- The mouth of a robot vacuum cleaner: takes up dirt from the floor and leads it up into the bin.
- Origin: centre of the bin's inlet, at the chassis' underside, which is 10 mm above the floor; y forward.
- Chassis and bin well: opening of 65.8 x 16.8 mm. The well's floor ends 14 mm up.
- Bin inlet: 58 x 9 mm, with a foam seal 3.5 mm wide round it, to be carried at that level.
- Chassis bosses for 2.9 mm screws at (±46, 9) and (0, -20.5), with mouths 9.5 mm wide and 1 mm deep.
- Rubber scraper through (±60, 14) and (±44, -13): blade 1.2 mm, head 3.6 x 1.2 mm on top.
- The battery cover begins at y 22.
- 4.9 l/s of air; rug hems from ahead; sills of 6 mm.
- 100,000 a year.

Sills leave little room below, so the plate is 3 mm thick and its underside stays 7 mm above the floor. The front edge, at y 21, has a ramp 4 mm long and 2 high that rides over a rug's hem.

From the plate a neck rises 14 mm into the well and ends in a land 3.5 mm wide for the seal. One piece thus joins floor and bin, with no seam in the air path between them. Inside, the neck narrows by 5 degrees a side, from 61 x 12 mm at the plate's underside to 58 x 9. Air speeds up to 9.5 m/s there, and the taper also releases the core.

The scraper drops into a 1.4 mm slot from above. Its head lies in a rebate 1.2 mm deep, and the chassis closes it in. Three sunk seats keep the screw heads off the floor; they reach 1 mm into the bosses' mouths.

ABS, injection moulded, needs no slides for any of this.

The model, in CadQuery:

```python
"""Nozzle. z = 0 is the floor and y = 0 the robot's centre: the brief's origin lies here at (0, 8, 10)."""

from math import radians, tan
import cadquery as cq

WALL = 2.0
DRAFT = 1.0
CLEAR_D = 3.2
SEAM_Z = 22.0
WELL_FLOOR_Z = SEAM_Z + WALL
INLET_Y = 8.0
INLET = (58.0, 9.0)
SEAL_W = 3.5
FLOOR_Z = 10.0
CUP_D, CUP_DEPTH, CUP_T = 6.2, 2.4, 1.6  # sinks a screw's head in the underside
NOZZLE_Z, NOZZLE_FRONT, NOZZLE_TAPER, NOZZLE_SCREWS = 7.0, 29.0, 5.0, [(-46.0, 17.0), (46.0, 17.0), (0.0, -12.5)]
SCRAPER_PATH = [(-60.0, 22.0), (-44.0, -5.0), (44.0, -5.0), (60.0, 22.0)]
SCRAPER_T = 1.2
SCRAPER_HEAD = (3.6, 1.2)


def strip(path, width, z):
    """A band with round ends along a polyline."""
    return cq.Workplane("XY", origin=(0, 0, z)).polyline(path).offset2D(width / 2)


def inlet_plan(out):
    sketch = cq.Sketch().rect(INLET[0] + 2 * out, INLET[1] + 2 * out).vertices().fillet(3 + out)
    return cq.Workplane("XY", origin=(0, INLET_Y, NOZZLE_Z)).placeSketch(sketch)


CUP_OUT_D, CUP_H = CUP_D + 3, CUP_DEPTH + CUP_T
NECK_H = WELL_FLOOR_Z - NOZZLE_Z


def nozzle_mouth(out):
    return inlet_plan(NECK_H * tan(radians(NOZZLE_TAPER)) + out)


width, height = SCRAPER_HEAD

plate = (
    cq.Workplane("XY", origin=(0, 0, NOZZLE_Z))
    .polyline([(-69, NOZZLE_FRONT), (-48, -10), (48, -10), (69, NOZZLE_FRONT)])
    .close()
    .extrude(FLOOR_Z - NOZZLE_Z)
    .edges("|Z and >Y")
    .fillet(4)
    .edges("|Z and <Y")
    .fillet(6)
    .pushPoints([NOZZLE_SCREWS[2]])
    .circle((CUP_OUT_D + 0.6) / 2)
    .extrude(FLOOR_Z - NOZZLE_Z)
)

# Screw seats sunk into the underside
seats = (
    cq.Workplane("XY", origin=(0, 0, NOZZLE_Z + 1))
    .pushPoints(NOZZLE_SCREWS)
    .circle(CUP_OUT_D / 2)
    .extrude(CUP_H - 1)
)
nozzle = (
    plate.union(seats)
    .pushPoints(NOZZLE_SCREWS)
    .circle(CUP_D / 2)
    .cutBlind(CUP_DEPTH)
    .pushPoints(NOZZLE_SCREWS)
    .circle(CLEAR_D / 2)
    .cutBlind(CUP_H)
)

# a ramp lets the front edge ride over a rug's hem
ramp = (
    cq.Workplane("YZ")
    .polyline([(NOZZLE_FRONT - 4, NOZZLE_Z), (NOZZLE_FRONT, NOZZLE_Z), (NOZZLE_FRONT, FLOOR_Z - 1)])
    .close()
    .extrude(80, both=True)
)
nozzle = nozzle.cut(ramp)

# the neck rises through the well's floor and carries the bin's seal
nozzle = nozzle.union(inlet_plan(SEAL_W + 0.3).extrude(NECK_H, taper=DRAFT))
nozzle = nozzle.cut(nozzle_mouth(0).extrude(NECK_H, taper=NOZZLE_TAPER))
nozzle = nozzle.cut(strip(SCRAPER_PATH, SCRAPER_T + 0.2, NOZZLE_Z).extrude(FLOOR_Z - NOZZLE_Z))
nozzle = nozzle.cut(strip(SCRAPER_PATH, width + 0.3, FLOOR_Z).extrude(-height))

result = nozzle
```
